Two nested compression springs ease a robot's shoulder, and this part carries their pull, 39 kN at most, from an end cap to two pivot pins. Measured from the pivot axis, the cap seats 240 mm ahead, with a spigot of 251.8 by 6 mm and twelve M10 screws on a 274 mm circle. The outer spring is 246 mm across; the rod's tail comes back to 302 mm behind the axis. Each 40 mm pin enters from the side to 134 mm from the mid-plane, through a 4 mm seal and a 30 mm needle bearing, both 50 mm outside, and ends on a 1.5 mm thrust washer. The cradle's cheeks stand 344 mm apart. The unit tilts between 13° nose-down and 17° nose-up in a dusty, oily hall. A fitter must be able to jack the rod forward from behind. On top the part takes an M10 x 1 grease plug. We build 400 a year.

The part is a closed pot with local bosses, so I cast it in ductile iron round a core. The body is 304 mm outside with a 13 mm wall, where 39 kN / 11,900 mm² gives only 3.3 MPa.

The inside stays as cast at 276 to 278 mm, 15 to 16 mm clear of the spring, and tapers in just behind the mouth. Only the last 44 mm at the mouth are bored, to 252 mm. There the outside grows to 314 mm, which leaves 31 mm of iron for the cap's screws.

The pin bosses reach inward to 126 mm from the mid-plane, 3 mm short of the spring. Their seats are 35.8 mm deep, which leaves 0.3 mm of end play behind pin and washer. Across the bosses it measures 336 mm, 4 mm clear of each cheek.

The back wall is 20 mm thick, 4 mm behind the rod's tail, with an M36 x 2 thread for the jack screw. A vent and a drain, 10 mm each, let air and water pass.

The model, in build123d:

```python
"""Balancer can."""

import math
from functools import cache
from typing import NamedTuple
from build123d import *

PITCH = {3: 0.5, 4: 0.7, 5: 0.8, 6: 1, 8: 1.25, 10: 1.5, 12: 1.75, 16: 2, 20: 2.5, 24: 3}  # ISO 261, coarse
CLEAR = {3: 3.4, 4: 4.5, 5: 5.5, 6: 6.6, 8: 9, 10: 11, 12: 13.5, 16: 17.5}  # ISO 273, medium
SINK = {4: 8, 5: 10, 6: 11, 8: 15, 10: 18, 12: 20, 16: 26}  # counterbores
DRILL_POINT = 140
LEAD = 0.5  # lead-in chamfer of seats, spigots and shaft ends
SEAT_TIGHT = {15: 0.01, 25: 0.015, 35: 0.015, 45: 0.02}  # m5, under a ball bearing of that bore
STOCK = 2.5  # left on a casting where it is machined
DRAFT = 1.5
X, Y, Z = Vector(1, 0, 0), Vector(0, 1, 0), Vector(0, 0, 1)


def at(x, y, z, normal=Z, across=None):
    """A place on a face: its z is the face's normal."""
    return Plane((x, y, z), x_dir=across or (Y if abs(normal.X) > 0.9 else X), z_dir=normal).location


def polar(radius, angle):
    return radius * math.cos(math.radians(angle)), radius * math.sin(math.radians(angle))


def spaced(count, start=0.0, skip=()):
    return tuple(start + 360 * k / count for k in range(count) if k not in skip)


def spots(place, points):
    return [place * Pos(*point) for point in points]


def ring(place, circle, angles):
    return spots(place, [polar(circle / 2, angle) for angle in angles])


class Holes(NamedTuple):
    """Like holes, each from its place down. kind: drill, flat (a counterbore), ream or tap."""

    places: list
    d: float
    depth: float
    kind: str = "drill"
    pitch: float = 0
    beyond: float = 0  # a tapped hole's pilot runs on this far
    point: int = DRILL_POINT


class Seat(NamedTuple):
    """A bored seat with a flat floor and a lead-in."""

    place: Location
    d: float
    depth: float
    lead: float = LEAD


def thread(places, size, depth, pitch=0, beyond=0):
    pitch = pitch or PITCH[size]
    return Holes(places, size, depth, "tap", pitch, beyond or 2 * pitch)


class Screws(NamedTuple):
    """A set of ISO 4762 screws. Each place lies under a head; grip is what they clamp."""

    places: list
    size: int
    length: int
    grip: float

    def moved(self, to):
        return self._replace(places=[to * place for place in self.places])

    def clear(self, above=0.0):
        return Holes([p * Pos(Z=above) for p in self.places], CLEAR[self.size], above + self.grip + 1)

    def sunk(self, depth):
        return Holes([p * Pos(Z=depth) for p in self.places], SINK[self.size], depth, "flat")

    def tapped(self):
        return thread([p * Pos(Z=-self.grip) for p in self.places], self.size, self.length - self.grip + 2 * PITCH[self.size])


class Bearing(NamedTuple):
    number: str
    bore: int
    outside: int
    width: int
    tight: float = 0.01  # in its housing

    @property
    def journal(self):
        return self.bore + SEAT_TIGHT[self.bore]

    @property
    def seat(self):
        return self.outside - self.tight


PIN_NEEDLES = Bearing("NK40/30", 40, 50, 30, 0.05)
PIN_WASHER = Bearing("PAW28", 28, 48, 1.5)
PIN_SEAL = Bearing("G", 40, 50, 4)
PORT_THREAD, PORT_PITCH = 10, 1  # grease nipples and plugs


def ports(places, wall):
    return thread(places, PORT_THREAD, 11, PORT_PITCH, wall - 9)


CAN_HALF, PIN_END_PLAY = 168, 0.3  # each trunnion pin passes a seal and the needles, and ends on a thrust washer that places the can sideways
PIN_INSIDE = PIN_SEAL.width + PIN_NEEDLES.width
CAN_BACK, CAN_FRONT, CAN_MOUTH = -326, 240, 252  # its mouth stands back so far that the robot's arm clears it even when driven hard into its end stop
CAN = [(0, CAN_BACK), (30, CAN_BACK), (151, CAN_BACK + 6, 34), (152, 164, 8), (157, 172, 4), (157, CAN_FRONT, 3), (0, CAN_FRONT)]
CAN_ROOM = [(0, CAN_BACK + 20), (40, CAN_BACK + 20), (138, CAN_BACK + 21, 22), (139, CAN_FRONT - 72, 20), (CAN_MOUTH / 2 - STOCK, CAN_FRONT - 40), (CAN_MOUTH / 2 - STOCK, CAN_FRONT + 10), (0, CAN_FRONT + 10)]
CAN_PORT, CAN_VENT, CAN_DRAIN = at(45, 0, 162), Pos(X=130) * Rot(X=24) * Pos(Z=154), at(CAN_BACK + 54, 0, -153, -Z)
JACK_PLACE, JACK_THREAD, JACK_PITCH = at(CAN_BACK, 0, 0, -X), 36, 2
CAN_SEATS = [Seat(at(CAN_FRONT, 0, 0, X), CAN_MOUTH, 44, 1), *(Seat(at(0, side * CAN_HALF, 0, side * Y), PIN_NEEDLES.seat, PIN_INSIDE + PIN_END_PLAY + PIN_WASHER.width) for side in (-1, 1))]
CAP_THICK = 24
CAP_PLACE = at(CAN_FRONT, 0, 0, X)
CAP_SUNK = 10.5  # the heads lie below the cap's face, which the robot's arm passes closely
CAP_SCREWS = Screws(ring(Pos(Z=CAP_THICK - CAP_SUNK), 274, spaced(12, 15)), 10, 35, CAP_THICK - CAP_SUNK)
CAN_HOLES = [CAP_SCREWS.moved(CAP_PLACE).tapped(), thread([JACK_PLACE], JACK_THREAD, 24, JACK_PITCH, 1), ports([CAN_PORT], 36), Holes([CAN_VENT, CAN_DRAIN], 10, 22)]  # no finger passes the vent or the drain
CUT = Mode.SUBTRACT
STANDING = (Align.CENTER, Align.CENTER, Align.MIN)


def rounded(before, corner, after):
    """Start, middle and end of the arc that rounds a corner (u, v, radius)."""
    here = Vector(corner[:2])
    back, on = ((Vector(p[:2]) - here).normalized() for p in (before, after))
    half = math.radians(back.get_angle(on)) / 2
    leg = corner[2] / math.tan(half)
    return here + back * leg, here + (back + on).normalized() * (corner[2] / math.sin(half) - corner[2]), here + on * leg


def outline(points):
    """A flat face through (u, v) or (u, v, corner radius)."""
    turning = sum(a[0] * b[1] - a[1] * b[0] for a, b in zip(points, [*points[1:], points[0]]))
    points = points if turning > 0 else points[::-1]
    bends = [rounded(points[k - 1], p, points[(k + 1) % len(points)]) if len(p) > 2 else (Vector(p),) for k, p in enumerate(points)]
    rim = []
    for bend, following in zip(bends, [*bends[1:], bends[0]]):
        if len(bend) > 1:
            rim.append(Edge.make_three_point_arc(*bend))
        if (following[0] - bend[-1]).length > 1e-4:
            rim.append(Edge.make_line(bend[-1], following[0]))
    return Face(Wire(rim))


def turned(profile, place=Location(), mode=Mode.ADD):
    """Revolves a half section of (radius, z) about the place's z."""
    revolve(place * (Plane.XZ * outline(profile)), Axis(place.position, Plane(place).z_dir), mode=mode)


def rod(d, z0, z1, place=Location(), mode=Mode.ADD):
    with Locations(place * Pos(Z=min(z0, z1))):
        Cylinder(d / 2, abs(z1 - z0), align=STANDING, mode=mode)


def boss(d, deep, place):
    """A drafted boss whose top is the place."""
    turned([(0, 0), (d / 2, 0, 2), (d / 2 + deep * math.tan(math.radians(2 * DRAFT)), -deep), (0, -deep)], place)


def hole_profile(holes):
    """Half section of one hole; a thread is plain, at its major diameter."""
    r, cone = holes.d / 2, 1 / math.tan(math.radians(holes.point / 2))
    pilot, deep = {"tap": (tap_drill(holes) / 2, holes.depth + holes.beyond), "ream": (r - 0.1, holes.depth + 1)}.get(holes.kind, (r, holes.depth))
    steps = [(r, -holes.depth)] + ([(pilot, -holes.depth), (pilot, -deep)] if pilot < r else [])
    return [(0, 0), (r, 0), *steps, (0, -deep - (0 if holes.kind == "flat" else pilot * cone))]


def tap_drill(holes):
    return math.floor((holes.d - holes.pitch) * 10 + 0.5) / 10


def seat_profile(seat):
    r = seat.d / 2
    mouth = [(r + seat.lead, 0), (r, -seat.lead)] if seat.lead else [(r, 0)]
    return [(0, 0), *mouth, (r, -seat.depth), (0, -seat.depth)]


def cutter(profile):
    return Solid.revolve(Plane.XZ * outline(profile), 360, Axis.Z)


def drill(*sets):
    tools = [cutter(hole_profile(holes)) for holes in sets]
    add([place * tool for tool, holes in zip(tools, sets) for place in holes.places], mode=CUT)


def bore(*seats):
    add([seat.place * cutter(seat_profile(seat)) for seat in seats], mode=CUT)


@cache
def can_outside():
    with BuildPart() as can:
        turned(CAN, at(0, 0, 0, X))
        for seat in CAN_SEATS[1:]:
            boss(84, 24, seat.place)
        boss(34, 28, CAN_PORT)
    return can.part


@cache
def can_room():
    with BuildPart() as room:
        turned(CAN_ROOM, at(0, 0, 0, X))
        for seat in CAN_SEATS[1:]:
            rod(76, 0, CAN_MOUTH / 2 - CAN_HALF, seat.place, CUT)
        rod(JACK_THREAD - 8, 10, -30, JACK_PLACE)
    return room.part


with BuildPart() as can:
    add(can_outside())
    add(can_room(), mode=CUT)
    bore(*CAN_SEATS)
    drill(*CAN_HOLES)

result = can.part
```
